- Swings up from a pipe robot's roof and presses a roller on the pipe's crown. Datum: the hinge axis; forward and up.
- Hinge lug on the roof: 16 mm wide, reaching 5 mm above the axis, with a fixed 6 mm pin, 50 mm long.
- Roller: 19.5 mm across, 23 long, on a 6 mm pin, 208 forward and 4.3 up.
- The roof lies 10 mm below the hinge; from 202 forward its crown rises to 2 mm below the hinge. The plate rests 1.8 degrees open and swings 21 degrees further.
- An air bag lifts it from below. Folded, the bag with its own plate, 43 mm wide, needs 7.8 mm of height from 22 to 197 forward.
- The bag's clamp has two M3 screws at 15.3 forward, ±4.5 sideways.
- 1,440 N at the roller, and 1,730 N at the air bag's peak.
- The smallest pipe's crown lies 32 mm above the hinge.
- Sewage. 10 a year.

The plate must be stiff, yet flat when folded. It is therefore a channel, milled from stainless 316: a roof 8.9 mm thick, with skirts on both sides that enclose the folded bag. It is 60 mm wide, and its upper edges are rounded off toward the pipe wall.

Two lugs at the front hold the roller's pin. Each is 5.7 mm wide and 8.9 mm high and takes up to 865 N at 11 mm from its root, which is about 126 MPa there. Only 1.8 mm of steel lies under the pin, so that spot needs a load test with 1,730 N at the roller. The roller stands 5.6 mm above the plate, so the plate doesn't rub on the crown.

When the front rises, the heel behind the hinge sinks. Its underside is cut back to 5 mm below the axis. At the full 8.3 mm it would strike the roof before the end of the swing.

A slot takes the hinge lug and leaves 2 mm of steel over it. The plate turns on the fixed pin with a 6.1 mm bore.

CAD program (CadQuery, mm):

```python
"""Brace plate. The hinge axis is the Y axis; forward is -X and up is +Z."""

import cadquery as cq

SIDES = (-1, 1)
TIGHT = 0.02
LUG_Y = 8
BRACE_FRONT, BRACE_REAR, BRACE_TOP, BRACE_SKIRT, BRACE_HEEL = -197, 9.5, 8.4, -8.3, -5
BRACE_HALF, BRACE_FLAT, BRACE_EDGE = 30, 18, -2.5
BRACE_CHANNEL, BRACE_ROOF, CHANNEL_R = (24, 17.5), -0.5, 6.5
CHANNEL_END = -5
HEEL_X = -24
ROLLER_AT = (-208, 4.3)
ROLLER_L = 23
ROLLER_LUG = 17.5
BRACE_TIP = -214.5
PIN_D = 6
BAG_CLAMP_X = -15.3
BAG_SCREWS = [(BAG_CLAMP_X, s * 4.5) for s in SIDES]


def block(x0, x1, half_width, z0, z1):
    return cq.Workplane("XY", origin=(x0, 0, z0)).box(
        x1 - x0, 2 * half_width, z1 - z0, centered=(False, True, False)
    )


def brace_body():
    crown = ((BRACE_HALF + BRACE_FLAT) / 2 + 0.5, (BRACE_EDGE + BRACE_TOP) / 2 + 0.5)
    return (
        cq.Workplane("YZ", origin=(BRACE_TIP, 0, 0))
        .moveTo(BRACE_HALF, BRACE_SKIRT)
        .lineTo(BRACE_HALF, BRACE_EDGE)
        .threePointArc(crown, (BRACE_FLAT, BRACE_TOP))
        .lineTo(-BRACE_FLAT, BRACE_TOP)
        .threePointArc((-crown[0], crown[1]), (-BRACE_HALF, BRACE_EDGE))
        .lineTo(-BRACE_HALF, BRACE_SKIRT)
        .close()
        .extrude(BRACE_REAR - BRACE_TIP)
    )


def brace_channel():
    """The hollow under the plate, open at the front and rounded at its hinge end."""
    wide, narrow = BRACE_CHANNEL
    foot, low = 2 * wide - narrow, 2 * BRACE_SKIRT - BRACE_ROOF
    return (
        cq.Workplane("YZ", origin=(BRACE_TIP - 1, 0, 0))
        .polyline([(foot, low), (narrow, BRACE_ROOF), (-narrow, BRACE_ROOF), (-foot, low)])
        .close()
        .extrude(CHANNEL_END - (BRACE_TIP - 1))
        .edges("(|X or >X) and (not <Z)")
        .fillet(CHANNEL_R)
    )


gap = ROLLER_L / 2 + 0.3
half = [(BRACE_REAR, BRACE_HALF), (BRACE_FRONT, BRACE_HALF), (BRACE_FRONT, ROLLER_LUG), (BRACE_TIP, ROLLER_LUG), (BRACE_TIP, gap), (BRACE_FRONT, gap)]
plan = (
    cq.Workplane("XY", origin=(0, 0, BRACE_SKIRT))
    .polyline(half + [(x, -y) for x, y in half[::-1]])
    .close()
    .extrude(BRACE_TOP - BRACE_SKIRT)
    .edges("|Z")
    .edges(cq.selectors.BoxSelector((BRACE_FRONT - 1, -40, -20), (BRACE_FRONT + 1, 40, 20)))
    .fillet(3.3)
)
lug_pocket = block(-8, 20, LUG_Y + 0.2, BRACE_SKIRT, 6.4).edges("|Z").fillet(2.5)
tip_bevel = (
    cq.Workplane("XZ")
    .polyline([(BRACE_TIP, BRACE_TOP), (BRACE_TIP, BRACE_TOP - 2), (BRACE_TIP + 2, BRACE_TOP)])
    .close()
    .extrude(ROLLER_LUG, both=True)
)
roller_bore = cq.Workplane("XZ").moveTo(*ROLLER_AT).circle((PIN_D - TIGHT) / 2).extrude(BRACE_HALF, both=True)
hinge_bore = cq.Workplane("XZ").circle((PIN_D + 0.1) / 2).extrude(BRACE_HALF, both=True)
screw_bores = (
    cq.Workplane("XY", origin=(0, 0, BRACE_TOP))
    .pushPoints(BAG_SCREWS)
    .circle(3 / 2)
    .extrude(BRACE_ROOF - BRACE_TOP)
)

result = (
    brace_body()
    .intersect(plan)
    .cut(brace_channel())
    .cut(block(BRACE_TIP, BRACE_FRONT, 40, BRACE_SKIRT, BRACE_ROOF))
    .cut(block(HEEL_X, BRACE_REAR, 40, BRACE_SKIRT, BRACE_HEEL))
    .cut(lug_pocket)
    .cut(tip_bevel)
    .cut(roller_bore)
    .cut(hinge_bore)
    .cut(screw_bores)
)
```
